- Carries one swinging gripper jaw along two guide rods. Datum: the jaw's pivot, x outward, z up, as clamping begins.
- Rods: 5.97 mm, along x, at y ±11.5 and z −8.5.
- Pivot pin: 4.01 x 32 mm, along y, fixed in this part.
- Jaw: 12 mm wide. Its arm hangs down and swings 30° outward, where this part must stop it. The contact is a heel on the jaw's back, 10.4 mm wide at its crown, 4.5 mm outside and 3.7 mm below the pivot in the jaw's own frame.
- Housing pocket: x −10.5 to 9.5, y ±17, corner rounds 2.4, roof at z 6.5, cover at z −15.5.
- Motion: 1.5 mm inward; 1.7 mm outward, ending on the pocket's end.
- Loads: 950 N upward at the pivot; 500 N from the heel, plus the blow of a 0.17 kg finger; 172 N sideways, 57 mm below the rods.
- Greased; 1,200 a year.

Rod bores, pivot bore and stop face all wear or take blows, so the block is 16MnCr5, milled, case-hardened and ground.

It is a fork, 32 mm across and 16.3 mm long. Two prongs hold the pin's ends, and the 12.1 mm slot between them guides the jaw's sides. Each rod bore keeps 2.45 mm of wall to the slot. Even with the upward and sideways loads at once, a bore takes 950 / 2 + 172 x 57 / 23 = 901 N, or 901 / (6 x 16.3) = 9 MPa.

The slot's floor slants at 30° and lies 4.5 mm from the pivot, so the heel meets it squarely at full swing. From 2.5 mm below the pivot the slot opens through the outer face, which lets the arm swing out; the heel lands above that opening.

The outer face lies at x 7.8, so the block reaches the pocket's end after 1.7 mm. Its top stays 0.2 mm under the roof. The 1.5 mm chamfers clear the pocket's corner rounds: the outer face reaches y ±14.5, and the pocket's end is flat to 17 - 2.4 = 14.6 mm. With 1.2 mm chamfers the face would reach y ±14.8, and the block's edges would strike the rounds about 0.01 mm before the face lands. The lead-ins of the rod bores reach y ±14.7 and so run into the chamfers, but the bores themselves end at 14.5 and stay whole.

The model, in CadQuery:

```python
"""Slide block. Fork that rides on both guide rods and carries a jaw; the slanted floor of its slot stops the jaw's heel at full swing. Origin on the pivot."""

from math import cos, dist, radians, sin
import cadquery as cq

SWING = 30
LEAD = 0.3  # lead-in of holes, and broken edges
SNUG = 0.01
M6 = 0.01  # a pin of tolerance m6, over its nominal size
POCKET_OUT = 25.5
POCKET_H = 22
GUIDE_D, GUIDE_Y, GUIDE_Z = 6, 11.5, 7
PIVOT_X, PIVOT_Z, PIVOT_D, PIVOT_L = 16, 15.5, 4, 32
BLOCK_IN, BLOCK_FOOT, BLOCK_TOP, BLOCK_BEVEL, BLOCK_EDGE = 7.5, 1, POCKET_H - 0.2, 6, 1.5
BLOCK_SLOT, BLOCK_ROOT, BLOCK_TOE, TOE_R = 12.1, 0.762, 13, 1.7  # the jaw's room, and the lower edge of its stop
STOP_X = 4.5  # from the pivot to the slot's slanted floor, and to the crown of the jaw's heel
LOCK_Z = 15
BLADE_W, BLADE_T, EDGE_R = 6, 5, 0.2  # blade of the housing's lock pin, which latches the jaw; its edges and the jaw's nose, which lies on it, are rounded alike
LAND_OFFSET, LAND_SET = 6, 18  # centre, from the pivot, of the jaw's round land, which bears on the blade during the swing: off centre, it evens out the closing torque
LAND_PLAY = 0.2
OVERLAP = 0.8


def polar(r, angle):
    return r * cos(radians(angle)), r * sin(radians(angle))


LEDGE_Z = LOCK_Z + BLADE_T / 2 - PIVOT_Z
NOSE_AT = (BLADE_W / 2 - EDGE_R - OVERLAP - PIVOT_X, LEDGE_Z + EDGE_R)
LAND_AT = polar(LAND_OFFSET, 180 - LAND_SET)
LAND_R = dist(LAND_AT, NOSE_AT) + EDGE_R
BACK_OFF = LAND_OFFSET + LAND_R + LAND_PLAY + BLADE_W / 2 - PIVOT_X  # a jaw slides out so far before it can swing
BLOCK_OUT = POCKET_OUT - BACK_OFF


def turned(profile):
    """The solid that a half section (radius, z) sweeps about Z."""
    return cq.Workplane("XZ").polyline(profile).close().revolve(360, (0, 0, 0), (0, 1, 0))


def through(d, length, lead=LEAD):
    """A hole from z = 0 down, with a lead-in at both ends."""
    r = d / 2
    return turned([(0, 0), (r + lead, 0), (r, -lead), (r, lead - length), (r + lead, -length), (0, -length)])


def block_points():
    """A slide block's outline (x, z) about the pivot, counterclockwise from its inner foot."""
    inner, outer, foot, top = BLOCK_IN - PIVOT_X, BLOCK_OUT - PIVOT_X, BLOCK_FOOT - PIVOT_Z, BLOCK_TOP - PIVOT_Z
    return [(inner, foot), (outer, foot), (outer, top), (inner + BLOCK_BEVEL, top), (inner, top - BLOCK_BEVEL)]


(inner, _), (outer, _), *_ = block_points()
side = PIVOT_L / 2
block = (
    cq.Workplane("XZ", origin=(0, side, 0))
    .polyline(block_points())
    .close()
    .extrude(PIVOT_L)
    .edges("|Z")
    .chamfer(BLOCK_EDGE)  # clears the pocket's round corners
)

slot = (
    cq.Workplane("XY")
    .box(PIVOT_L, BLOCK_SLOT, 2 * PIVOT_L)
    .edges("|Z")
    .fillet(BLOCK_ROOT)
    .translate((STOP_X - PIVOT_L / 2, 0, 0))
    .rotate((0, 0, 0), (0, 1, 0), -SWING)
)
toe = (
    cq.Workplane("XY")
    .box(outer, BLOCK_SLOT, PIVOT_Z, centered=(False, True, False))
    .edges("|X")
    .fillet(TOE_R)
    .translate((0, 0, BLOCK_TOE - 2 * PIVOT_Z))
)
block = block.cut(slot).cut(toe)

pivot_hole = through(PIVOT_D + M6 - SNUG, PIVOT_L).rotate((0, 0, 0), (1, 0, 0), -90)
block = block.cut(pivot_hole.translate((0, side, 0)))
guide_hole = through(GUIDE_D, outer - inner, 0.2).rotate((0, 0, 0), (0, 1, 0), 90)
for y in (-GUIDE_Y, GUIDE_Y):
    block = block.cut(guide_hole.translate((outer, y, GUIDE_Z - PIVOT_Z)))

result = block
```
